- Holds a rebar bender's ram and, behind it, its three-plunger oil pump, at up to 210 bar.
- Datum: axis and front face; x rearward, angles from the top toward +y.
- Frame: 72 mm spigot, 2.5 long; face O-ring 73x2; eleven M8 on a 90 mm circle of 14 places, the lowest three empty; 81 kN pull.
- Piston: 70 mm, 16.5 long, front face moving between x=2.5 and 62.5.
- Shaft: bearing 26x8 from x=94; eccentric sweeps 26 mm.
- Plungers: 7 mm, at x=110 and 110°, 230°, 350°; tops move between radii 21.5 and 24.5. Valve seats at radius 25, under M10x1 plugs.
- Release valve: flat at y=45; pressure port x=77, z=-4; return x=84, z=7.5; four M5 at x=66 and 88, z=±15.5.
- Relief cartridge: M10x1, radius 23, 170°.
- Reservoir case: bore 76, on a 0.5 mm gasket against the face at x=95; 4 mm dowel at y=-31, z=31; three M5 ties, radius 31, at 92°, 212° and 332°.
- In the reservoir: a partition on the pump's rear face, held by three M4 at radius 30.5, 8°, 128° and 248°; two 12x5 magnets between the pump's arms, radius 29, 276° and 304°.
- The chamber ahead of the piston drains into the reservoir.
- Outdoors, -5 to 40 °C; 3,000 a year.

Ram bore and pump are one piece, so no joint between them has to hold 210 bar. I forge it as a cup in 42CrMo4 and temper it; then it is turned, milled, drilled and honed.

The wall is 14 mm, to make room for the 6 mm drain, which runs lengthwise in it with 4 mm on either side. The 8 mm of steel left there carry 21 x 35 / 8 = 92 MPa on average. It opens into the mouth through a crescent 1.5 mm behind the front face, so the O-ring's face stays whole.

The front collar is 105 mm across. On the 98 mm body, M8 threads on a 90 mm circle would reach the surface.

Each gallery is drilled straight from the pump's rear face through a valve port into the ram bore, then plugged at the rear. A 2 mm inlet slit crosses each plunger bore from radius 20.8 to 22.8. The plunger shuts it after 1.3 mm and delivers over the other 1.7 mm.

The model, in CadQuery:

```python
"""Cylinder. Ram bore in front, pump block behind. Origin on the axis at its front face."""

import cadquery as cq
from math import atan2, cos, degrees, radians, sin, tan

X_CYLINDER = 224
X_PUMP = 319
FLANGE_D = 105
BOLT_R, BOLT_PITCH, BOLT_THREAD = 45, 360 / 14, 14
BOLT_ANGLES = [k * BOLT_PITCH for k in range(-5, 6)]  # the frame leaves the lowest three places empty
CYLINDER_D, COLLAR_L = 98, 20
BORE_D = 70
STROKE = 60
SPIGOT_D = 72
SPIGOT_L = 2.5
COUNTERBORE_L, BORE_LEAD = 3.3, 6  # the free piston seal clears the counterbore, then meets a lead-in of 20 degrees, ISO 7425-1
PISTON_L = 16.5
RUN_OUT_L = 3.8
BORE_L = SPIGOT_L + STROKE + PISTON_L
DRAIN_D, DRAIN_X, DRAIN_Y, DRAIN_Z, DRAIN_SLOT_L, DRAIN_SLOT_DEPTH = 6, 3, 19, -37.5, 8.5, 12
DRAIN_PORT_D, DRAIN_PORT_W, DRAIN_PORT_R, DRAIN_ANGLE = 25, 1.5, 31, degrees(atan2(DRAIN_Y, DRAIN_Z))  # a crescent in the counterbore
PUMP_D, BASE_L, ARM_L, ARM_SPAN, CAM_ROOM_D = 76, 8, 18, 54, 27
ARM_ANGLES = (110, 230, 350)
X_BASE, X_ARM, X_PLUNGER = X_PUMP + BASE_L, X_PUMP + BASE_L + ARM_L, X_PUMP + 15
PLUNGER_D = 7
SLIT_R, SLIT_W, SLIT_PAST = 21.8, 2, 2.5  # a plunger uncovers 1.3 of the slit, three quarters round its bore, and delivers for 1.7
PORT_D, PORT_R, PORT_THREAD_R, PORT_LEAD, GALLERY_R, GALLERY_D, GALLERY_THREAD = 11, 34, 27.5, 1, 28, 3.3, 5.2
SEAT_R = 25
TIE_R, TIE_THREAD, TIE_ANGLES = 31, 11, [a - 18 for a in ARM_ANGLES]
RELIEF_R = 23
RELIEF_ANGLE = 170
RELIEF_PORT = 13
MAGNET_R, MAGNET_ANGLES, MAGNET_SEAT_D, MAGNET_SEAT = 29, (276, 304), 12.5, 2
X_PUMP_BEARING = X_BASE - 9
CLIP_ROOM_D = 21
X_CLIP_ROOM = X_PUMP_BEARING - 3
RING_FIT = 0.009  # off the radius of the pump bearing's seat, N6, as its load turns with the shaft; its journal is js5 and its play C3
PIN_FIT = 0.02  # off the reamed hole of a pressed pin
PARTITION_THREAD = 6
PARTITION_ANGLES = [a + 18 for a in ARM_ANGLES]
PARTITION_SCREW_R = 30.5
DOWEL_D = 4
DOWEL_SEAT = 8
DOWEL_AT = (-31, 31)
PAD_FACE = 45
BLOCK_L = 34
BLOCK_H = 52
X_VALVE = X_PUMP - 1 - BLOCK_L / 2
OIL_PORT_D = 3.8
PRESSURE_Z = -4
TANK_Z = 7.5
TANK_D = 5
TANK_STEP = 7
BLOCK_SCREWS = [(x, z) for x in (-11, 11) for z in (-15.5, 15.5)]
BLOCK_THREAD = 7
TANK_Y = 33
X = cq.Vector(1, 0, 0)
Y = cq.Vector(0, 1, 0)
PITCH = {4: 0.7, 5: 0.8, 6: 1, 8: 1.25, 10: 1}


def pocket(at, way, d, depth):
    """A flat-bottomed round pocket."""
    return cq.Workplane(cq.Plane(at, None, way)).circle(d / 2).extrude(depth)


def drill(at, way, d, depth, angle=140):
    """A drilled hole with its point."""
    point = cq.Solid.makeCone(d / 2, 0, d / 2 / tan(radians(angle / 2)), cq.Vector(at) + way * depth, way)
    return pocket(at, way, d, depth).union(cq.Workplane(obj=point))


def tap(at, way, d, depth):
    """A blind thread, plain at its major diameter, over a core hole three pitches deeper."""
    return drill(at, way, d - PITCH[d], depth + 3 * PITCH[d]).union(pocket(at, way, d, depth))


def polar(r, angle):
    """y and z at an angle from the top toward +y."""
    return r * sin(radians(angle)), r * cos(radians(angle))


def cylinder_body():
    """The cylinder as turned: the ram's bore ends in a run-out for the hone."""
    rear, base, end, seat, room = (x - X_CYLINDER for x in (X_PUMP, X_BASE, X_ARM, X_PUMP_BEARING, X_CLIP_ROOM))
    fit, bore, mouth = PUMP_D / 2 - 0.03, BORE_D / 2, SPIGOT_D / 2
    return (
        cq.Workplane("XY")
        .polyline([
            (0, mouth + 0.4), (0, FLANGE_D / 2 - 0.5), (0.5, FLANGE_D / 2), (COLLAR_L, FLANGE_D / 2), (COLLAR_L + 2, CYLINDER_D / 2),
            (rear - 0.5, CYLINDER_D / 2), (rear, CYLINDER_D / 2 - 0.5), (rear, fit), (end - 1, fit), (end, fit - 1), (end, CAM_ROOM_D / 2),
            (base, CAM_ROOM_D / 2), (base - 0.5, 13 - RING_FIT), (seat, 13 - RING_FIT),  # housing seat 6000
            (seat, CLIP_ROOM_D / 2), (room, CLIP_ROOM_D / 2), (room, 0), (BORE_L, 0),
        ])
        .lineTo(BORE_L, bore - 0.5)
        .tangentArcPoint((BORE_L - 1, bore + 0.5), relative=False)
        .lineTo(BORE_L - RUN_OUT_L + 2, bore + 0.5)
        .lineTo(BORE_L - RUN_OUT_L, bore)
        .lineTo(BORE_LEAD, bore)
        .lineTo(COUNTERBORE_L, mouth)
        .lineTo(0.4, mouth)
        .close()
        .revolve(360, (0, 0, 0), (1, 0, 0))
    )


rear, base, end, plane, valve = (x - X_CYLINDER for x in (X_PUMP, X_BASE, X_ARM, X_PLUNGER, X_VALVE))
cylinder = cylinder_body()
for angle in BOLT_ANGLES:
    cylinder = cylinder.cut(tap((0, *polar(BOLT_R, angle)), X, 8, BOLT_THREAD))

# Three arms, each with plunger bore, port, inlet slit and gallery
for angle in ARM_ANGLES:
    gap = [(0, 0), *(polar(60, angle + a) for a in (ARM_SPAN / 2, 60, 120 - ARM_SPAN / 2))]
    cylinder = cylinder.cut(cq.Workplane("YZ", origin=(base, 0, 0)).polyline(gap).close().extrude(ARM_L))
for angle in ARM_ANGLES:
    out = cq.Vector(0, *polar(1, angle))
    cylinder = cylinder.cut(pocket((plane, 0, 0), out, PLUNGER_D, PUMP_D / 2))
    for r, d in ((SEAT_R, 10 - PITCH[10]), (PORT_THREAD_R, 10), (PORT_R, PORT_D)):
        cylinder = cylinder.cut(pocket(X * plane + out * r, out, d, PUMP_D / 2 - r))
    lead = cq.Solid.makeCone(
        PORT_D / 2, PORT_D / 2 + PORT_LEAD * tan(radians(30)), PORT_LEAD, X * plane + out * (PUMP_D / 2 - PORT_LEAD), out
    )
    slit = (
        cq.Workplane("XY", origin=(plane - SLIT_PAST, 0, SLIT_R))
        .box(ARM_L, 28, SLIT_W, centered=(False, True, True))
        .rotate((0, 0, 0), (1, 0, 0), -angle)
    )
    cylinder = (
        cylinder.cut(cq.Workplane(obj=lead))
        .cut(slit)
        .cut(pocket(X * end + out * GALLERY_R, -X, GALLERY_D, end - BORE_L + 1))
        .cut(pocket(X * end + out * GALLERY_R, -X, 4, GALLERY_THREAD))
    )
for angle in TIE_ANGLES:
    cylinder = cylinder.cut(tap((end, *polar(TIE_R, angle)), -X, 5, TIE_THREAD))
for angle in PARTITION_ANGLES:
    cylinder = cylinder.cut(tap((end, *polar(PARTITION_SCREW_R, angle)), -X, 4, PARTITION_THREAD))
cylinder = cylinder.cut(drill((rear, *DOWEL_AT), -X, DOWEL_D - 0.2, DOWEL_SEAT + 1))
cylinder = cylinder.cut(pocket((rear, *DOWEL_AT), -X, DOWEL_D - PIN_FIT, DOWEL_SEAT))
for angle in MAGNET_ANGLES:
    cylinder = cylinder.cut(pocket((base, *polar(MAGNET_R, angle)), -X, MAGNET_SEAT_D, MAGNET_SEAT))

# Relief valve's port, and the drain of the chamber before the piston; the drain opens ahead of the bore's lead-in
cylinder = cylinder.cut(tap((base, *polar(RELIEF_R, RELIEF_ANGLE)), -X, 10, RELIEF_PORT))
cylinder = cylinder.cut(pocket((base, *polar(RELIEF_R, RELIEF_ANGLE)), -X, GALLERY_D, base - BORE_L))
drain_slot = (
    cq.Workplane("YZ", origin=(base, 0, 0))
    .center(DRAIN_Y, DRAIN_Z + DRAIN_SLOT_L / 2)
    .slot2D(DRAIN_SLOT_L + DRAIN_D, DRAIN_D, 90)
    .extrude(-DRAIN_SLOT_DEPTH)
)
cylinder = (
    cylinder.cut(drain_slot)
    .cut(drill((base - DRAIN_SLOT_DEPTH, DRAIN_Y, DRAIN_Z), -X, DRAIN_D, base - DRAIN_SLOT_DEPTH - DRAIN_X))
    .cut(pocket((DRAIN_X, *polar(DRAIN_PORT_R, DRAIN_ANGLE)), -X, DRAIN_PORT_D, DRAIN_PORT_W))
)

# Pad of the valve block with its pressure and tank drillings
pad_x = valve - BLOCK_L / 2 - 1
cylinder = cylinder.cut(
    cq.Workplane("XY", origin=(pad_x, PAD_FACE, -BLOCK_H / 2))
    .box(rear - pad_x, CYLINDER_D - PAD_FACE, BLOCK_H, centered=False)
)
for x, z in BLOCK_SCREWS:
    cylinder = cylinder.cut(tap((valve + x, PAD_FACE, z), -Y, 5, BLOCK_THREAD))
cylinder = (
    cylinder.cut(pocket((valve, PAD_FACE, PRESSURE_Z), -Y, OIL_PORT_D, PAD_FACE))
    .cut(drill((valve + TANK_STEP, PAD_FACE, TANK_Z), -Y, OIL_PORT_D, PAD_FACE - TANK_Y + 1))
    .cut(drill((base, TANK_Y, TANK_Z), -X, TANK_D, base - valve - TANK_STEP))
)

result = cylinder
```
